- Cushions the wearer's heel inside the shoe of a walking exoskeleton, over metal that he can't feel and that could cause sores.
- Positions are from the point under the ankle: x forward, y sideways from the foot's middle.
- Below it are two steel feet, flush with an insole. They span x −28 to 45 on one side and to 24 on the other, from 5 mm off the middle out to y 29, where they bend upward.
- Screw tips end flush in them at x −20 and 16, y ±14.
- The insole's heel ends at x −70. It would be about 44 mm wide there, but its corners are rounded to a 24 mm radius.
- Load: up to 1,000 N at every step, in a warm, damp shoe.
- 120 a year, for left and right feet.

Sores start at edges, so the pad has to cover both steel feet, their joint with the insole and the four screw tips in one piece. It runs from x −66 to 52: 4 mm short of the insole's end, and 7 mm past the longer steel foot.

The width is 58 mm, because at y 29 the steel begins to bend up and a wider pad would ride on the curve. Toward the heel it narrows to 42 mm with round corners, to follow the insole. At the front the corner radius is only 5 mm, as 10 mm would leave the longer steel foot's outer corner bare by about 0.4 mm.

It is 3 mm of foam. The heel bears on only about 3,000 mm² of it, where 1,000 N presses with 0.33 MPa, so a firm grade is needed. More thickness would lift the heel in the shoe.

The outline is the same on both sides of its long axis, so one flat cut from sheet serves both feet.

The part in CadQuery (millimetres):

```python
"""Heel pad."""

import cadquery as cq

HEEL_PAD, HEEL_PAD_THICK = [(-66, -21, 20), (-30, -29, 40), (52, -29, 5), (52, 29, 5), (-30, 29, 40), (-66, 21, 20)], 3  # the small front radius keeps the longer steel foot's corner covered


cushion = cq.Workplane("XY").polyline([(x, y) for x, y, radius in HEEL_PAD]).close().extrude(HEEL_PAD_THICK)
for x, y, radius in HEEL_PAD:
    corner = cq.selectors.NearestToPointSelector((x, y, HEEL_PAD_THICK / 2))
    cushion = cushion.edges(corner).fillet(radius)

result = cushion
```
